A welded box carries a robot's beam out from its pedestal. This is the box's rear wall. Datum: pedestal centre line, x outward, z up from the flange.

- Box end at x = −125; top plate's underside at z = 125.
- The folded underside runs at z = 0 to x = 345, rises to z = 65, runs to x = 780 and turns up. Its bends have radii of 8 mm outside and 4 mm inside.
- Grommets: for a 36 × 64 upright slot at (220, 60) and a 24 mm hole at (150, 95).
- A hand must reach connectors inside the step. The 90 × 104 cover there, centred on (291, 60), has M4 screws at ±39, ±46.
- M5 earth screw at (110, 35).
- Bending: 1.0 kN m near the pedestal, 0.7 at x = 290; past the step the robot's beam carries it.

One flat laser-cut plate of 6 mm S235 does this. It welds to its neighbours and is thick enough to tap, so the cover and earth screws need no nuts inside a closed box.

The outline follows the underside's outer face, bend radii included, so the weld seam has no gaps at the corners.

The hand opening is 70 × 84 mm with 8 mm corners. Short of the step it takes the most metal, so I check there: 6 × (125³ − 84³)/12 leaves about 680,000 mm⁴, and 0.7 kN m gives roughly 64 MPa. The full 125 mm depth near the pedestal sees the same under 1.0 kN m. The two cable ways are smaller than the hand opening, but the 24 mm hole sits high and close to the pedestal. It leaves 83 mm of plate below and 18 mm above, about 781,000 mm⁴ with the top edge 70 mm from the neutral axis, so the full 1.0 kN m would give about 90 MPa there. That is the highest of the three, and S235 yields at 235 MPa.

The M4 and M5 threads are cut after welding, when heat and spatter can no longer spoil them.

The model, in CadQuery:

```python
"""Rear side.

The solid has x and z from the brief's datum, and its outer face is y = 0. The heights LOOM_Z, LEAD_Z, HATCH_Z and those of the earth screws
count from the platen that the pedestal stands on, 290 mm below that datum.
"""

import cadquery as cq

FOOT_T = 15
COLUMN_H = 255
WALL = 6  # column, support and gussets
FLANGE_T = 10
FLANGE_Z = FOOT_T + COLUMN_H
SUPPORT_Z = FLANGE_Z + 2 * FLANGE_T
SUPPORT_H = 125
SUPPORT_X0, SUPPORT_X1 = -125, 780
STEP_X, STEP_H = 345, 65
BELLY_T = 4
LOOM_X, LOOM_Z, LOOM_SLOT = 220, 350, (36, 64)  # cable way in the rear side
LEAD_X, LEAD_Z, LEAD_D = 150, 385, 24  # way for the leads of lamp and earth
HATCH_X, HATCH_Z, HATCH_OPENING, HATCH_R, HATCH_LAP = 291, 350, (70, 84), 8, 10  # a hand goes in here to the backs of the base connectors
EARTH_SUPPORT = (110, 325)  # x and z of the earth screw, on a bare spot at the back
HATCH_SCREW_M = 4
EARTH_SCREW_M = 5
SIDES = (-1, 1)

HATCH_SCREWS_AT = [
    (
        HATCH_X + i * ((HATCH_OPENING[0] + HATCH_LAP) / 2 - 1),
        HATCH_Z - SUPPORT_Z + j * ((HATCH_OPENING[1] + HATCH_LAP) / 2 - 1),
    )
    for i in SIDES
    for j in SIDES
]

side = (
    cq.Workplane("XZ")
    .polyline([(SUPPORT_X0, 0), (STEP_X, 0), (STEP_X, STEP_H), (SUPPORT_X1, STEP_H), (SUPPORT_X1, SUPPORT_H), (SUPPORT_X0, SUPPORT_H)])
    .close()
    .extrude(WALL)
)
for x, z, r in [(STEP_X, 0, 2 * BELLY_T), (STEP_X, STEP_H, BELLY_T), (SUPPORT_X1, STEP_H, 2 * BELLY_T)]:
    side = side.edges("|Y").edges(cq.selectors.NearestToPointSelector((x, -WALL / 2, z))).fillet(r)

# cable ways and hand opening
hatch = (
    cq.Sketch()
    .rect(*HATCH_OPENING)
    .vertices()
    .fillet(HATCH_R)
    .reset()
    .moved(cq.Location(cq.Vector(HATCH_X, HATCH_Z - SUPPORT_Z, 0)))
)
loom_way = cq.Workplane("XZ").pushPoints([(LOOM_X, LOOM_Z - SUPPORT_Z)]).slot2D(LOOM_SLOT[1], LOOM_SLOT[0], 90).extrude(WALL)
lead_way = cq.Workplane("XZ").pushPoints([(LEAD_X, LEAD_Z - SUPPORT_Z)]).circle(LEAD_D / 2).extrude(WALL)
hand_opening = cq.Workplane("XZ").placeSketch(hatch).extrude(WALL)
side = side.cut(loom_way).cut(lead_way).cut(hand_opening)

earth_thread = cq.Workplane("XZ").pushPoints([(EARTH_SUPPORT[0], EARTH_SUPPORT[1] - SUPPORT_Z)]).circle(EARTH_SCREW_M / 2).extrude(WALL)
hatch_threads = cq.Workplane("XZ").pushPoints(HATCH_SCREWS_AT).circle(HATCH_SCREW_M / 2).extrude(WALL)
side = side.cut(earth_thread).cut(hatch_threads)

result = side
```
